- Makes a road wheel out of a toy gear. A child fits it by hand and can take it off again.
- The gear: nine finger teeth with round tips, 60.4 mm across the tips, 6.6 mm thick and 10 mm wide. Its root circle is 38.8 mm. A 35 mm panel in its face must stay open for a tube.
- It must fit from either side of the gear, with 7 mm free beyond each side.
- Identical bare gears turn on the same axle line and must stay off the floor when the toy stands unloaded. The nearest frame piece is 35.5 mm from the axle.
- It passes 10 mN·m from floor to gear without glue, and carries up to about 14 N in a child's lean.
- Smooth indoor floors; 140,000 a year.

The tyre has to grip nine separate tips and still come off by hand, so it is a soft band, injection moulded in TPE.

Its bore is 59.2 mm, 1.2 mm under the tips. A line drawn round the nine tips is within half a percent of the bore's own length, so hoop tension adds little. The grip comes from bending the 2.5 mm band out of round, with a 2 mm side wall stiffening it; it needs a test.

The gear seats against that side wall, which hides the tips. Its 46 mm hole leaves the 35 mm panel open. On the other side, a 0.4 mm bead hooks over the teeth. The bead is a small undercut, and the soft band strips off the core past it.

At 64.8 mm outside as moulded, the tyre lifts a bare gear 2.2 mm off the floor and stays 3.1 mm from the frame. Once fitted, the band lies nearly flat between two tips, which cuts the floor gap there to about 1 mm; over a tip it stands out, and the frame gap falls to about 2.5 mm. The tread has 144 fine ribs, 0.3 mm high, and the shoulder has twelve notches.

The part in CadQuery (millimetres):

```python
"""Tyre. A soft band that is stretched over a gear's teeth from either side."""

import cadquery as cq

LEAD_IN = 0.3
TIP_R = 30.2
GEAR_WIDTH = 10
TYRE_D, TYRE_WIDTH = 64.8, 13.6
STRETCH = 1.2              # the bore is 2% under the gear's tips; the tyre is drawn round, as moulded
TYRE_BEAD = 0.4            # hooks over the teeth on the open side
SIDE_WALL, SIDE_BORE, SHOULDER = 2, 46, 1.5
TREAD_RIBS, TREAD_ROUND, TREAD_DEPTH, TREAD_WIDTH = 144, 0.6, 0.3, 10.4
NOTCHES, NOTCH_WIDTH, NOTCH_DEPTH, NOTCH_LENGTH = 12, 6.5, 2.7, 3

outer, inner = TYRE_D / 2 - TREAD_DEPTH, TIP_R - STRETCH / 2

# Band with a side wall that the gear seats on, and a bead that keeps it there
lip = TYRE_WIDTH - SIDE_WALL - GEAR_WIDTH
tyre = (
    cq.Workplane("XZ")
    .moveTo(inner + LEAD_IN, 0)
    .lineTo(outer, 0)
    .lineTo(outer, TYRE_WIDTH - SHOULDER)
    .tangentArcPoint((-SHOULDER, SHOULDER))
    .lineTo(SIDE_BORE / 2, TYRE_WIDTH)
    .lineTo(SIDE_BORE / 2, TYRE_WIDTH - SIDE_WALL)
    .lineTo(inner, TYRE_WIDTH - SIDE_WALL)
    .lineTo(inner, lip)
    .lineTo(inner - TYRE_BEAD, lip - TYRE_BEAD)
    .close()
    .revolve(360, (0, 0, 0), (0, 1, 0))
)

# Fine ribs across the tread
ribs = (
    cq.Workplane("XY")
    .polarArray(TYRE_D / 2 - TREAD_ROUND, 0, 360, TREAD_RIBS)
    .circle(TREAD_ROUND)
    .extrude(TREAD_WIDTH)
)
tyre = tyre.union(ribs)

# Notches round the shoulder
notch = (
    cq.Workplane("XZ")
    .polyline([(outer, TYRE_WIDTH - NOTCH_LENGTH), (outer, TYRE_WIDTH), (outer - NOTCH_DEPTH, TYRE_WIDTH)])
    .close()
    .extrude(NOTCH_WIDTH / 2, both=True)
)
for i in range(NOTCHES):
    tyre = tyre.cut(notch.rotate((0, 0, 0), (0, 0, 1), i * 360 / NOTCHES))

result = tyre
```
